At the end of its stroke a pneumatic table is stopped by a block on its left wall running into a fixed rubber tip, with a peak of 470 N. The tip is 6.5 mm across, 27 mm from the table's centre plane and 22.5 mm above the machine base, and it must meet the block level with the front end of a milled pad: 19 mm long, 0.8 mm deep, its floor 18.7 mm from centre and its end shoulders 18 to 28 mm above the base. The pad has two M4 holes 9 mm apart along the stroke, 24.8 mm up, with 4.3 mm of thread in hardened steel. The foot of the tip's holder passes beneath, up to 18.3 mm; the holder's upright rises to 29.3 mm and stands 3 mm in front of the block at the stop. The table top is at 30 mm. Yearly need: 6,000.

I let the pad take the blow, because two short screws would have to hold 470 N by friction. The block is 18.9 mm long in the 19 mm pad, so it bears on the rear shoulder. After its 0.3 mm chamfer the contact is 0.5 mm by 8.7 mm, and the stress is about 110 MPa. 6061-T6 stands that, so I mill it from flat bar and anodise it.

It reaches 12.3 mm out from the pad's floor, to 31 mm from centre, just past the tip's edge at 30.25 mm. Its height runs from 19.3 to 29.3 mm, which clears the holder's foot by 1 mm and stays under the table top.

The screw heads are sunk 5.5 mm. That leaves 6.8 mm under the head, so M4 × 10 screws go 3.2 mm into the table, a nut's height, without reaching the bottom.

CAD program (build123d, mm):

```python
"""Striker."""

from build123d import *

width = 39
lead_in = 0.3
clearance_d = {1.6: 1.8, 3: 3.4, 4: 4.5}
counterbore_d = {3: 6, 4: 7.5}
pad_l = 19
pad_depth = 0.8
pad_pitch, pad_hole_z = 9, 24.8
holder_top = 29.3
striker_l, striker_w = pad_l - 0.1, 12.3
striker_h, striker_sink = 10, 5.5  # the pad takes the blow; the screws go a nut's height into the hardened table
sides = (-1, 1)
pad_x = width / 2 - pad_depth


def facing(way, x=0.0, y=0.0, z=0.0):
    """A place whose own z points along one of the six ways."""
    turn = {"+z": (0, 0, 0), "-z": (180, 0, 0), "+y": (-90, 0, 0), "-y": (90, 0, 0), "+x": (0, 90, 0), "-x": (0, -90, 0)}
    return Location((x, y, z), turn[way])


with BuildPart() as striker:
    with Locations((-pad_x, 0, holder_top)):
        Box(striker_w, striker_l, striker_h, align=(Align.MAX, Align.MIN, Align.MAX))
    chamfer(striker.faces().sort_by(Axis.X)[0].edges() + striker.faces().sort_by(Axis.X)[-1].edges(), lead_in)
    with Locations(*[facing("-x", -pad_x - striker_w, (striker_l + k * pad_pitch) / 2, pad_hole_z) for k in sides]):
        CounterBoreHole(clearance_d[4] / 2, counterbore_d[4] / 2, striker_sink, striker_w)

result = striker.part
```
